Radial arm of a pallet turntable. Datum: the table's axis, and the underside of its hub plate, with which the arm's top is level.

- Lugs 80 long and 12 thick are welded to both sides, at radii of 990, 1,536 and 2,749. The first pair's tops are level with the datum; the others' lie 80 below it.
- The lugs bring 1.2 kN at 1,536 and 1.3 kN at 2,749, per pair.
- A strut 50 wide is welded on top at a radius of 2,147. It rises toward the axis at 31° and pulls with 5.5 kN.
- Deck plates lie on top, their edges 35 to each side of the centreline; their corners end at 2,854.
- Room: a pinion, level with the arm, reaches a radius of 858; a motor passes 122 below the datum.
- 800 a year.

Everything is welded to flat sides, but for the first lugs: the upper 8 mm of their edges face the tube's rounded corner, and the weld fills that groove, no higher than the top. So a square tube does the whole job: S355, sawn to length, with the ends filed.

The depth comes from the lower lugs, which end 92 below the top. A tube of 100 backs them fully and still clears the motor by 22. Its width of 100, less a rounded corner of 8 on each side, gives each deck edge 7 mm to lie on, which is enough, as the load comes through the lugs. It also leaves room for the strut between the decks.

The worst bending is where the strut lands: 1.3 kN × 0.602 m = 0.78 kN m. With a 4 mm wall the section modulus is about 45,000 mm³, so the stress is 17 MPa.

The tube runs from a radius of 900, which is 42 clear of the pinion, to 2,850, almost level with the deck corners. That makes it 1,950 long.

The model, in FreeCAD:

```python
"""Spoke. It lies along z, with its inner end, at a radius of 900, on z = 0; its top, level with the datum, is at y = 50."""

import FreeCAD as App
import Part
from FreeCAD import Vector

EDGE = dict(by_hand=0.3)  # the chamfer on what a hand meets: filed
SPOKE = dict(w=100, wall=4, r0=900, r1=2850)


def rounded(w, r, long):
    """A square bar along z from 0 to long, its long edges rounded."""
    bar = Part.makeBox(w, w, long, Vector(-w / 2, -w / 2, 0))
    return bar.makeFillet(r, [e for e in bar.Edges if abs(e.CenterOfMass.z - long / 2) < 0.01])


def boxed(w, wall, long):
    """A square hollow section along z from 0 to long."""
    return rounded(w, 2 * wall, long).cut(rounded(w - 2 * wall, wall, long))


def filed(shape, z):
    """Chamfers the rims of the end at z by hand, where no machine takes the piece or reaches the edge."""
    return shape.makeChamfer(EDGE["by_hand"], [e for e in shape.Edges if abs(e.CenterOfMass.z - z) < 0.01])


spoke = boxed(SPOKE["w"], SPOKE["wall"], SPOKE["r1"] - SPOKE["r0"])
for z in (0, SPOKE["r1"] - SPOKE["r0"]):
    spoke = filed(spoke, z)

result = spoke
Part.show(result)
```
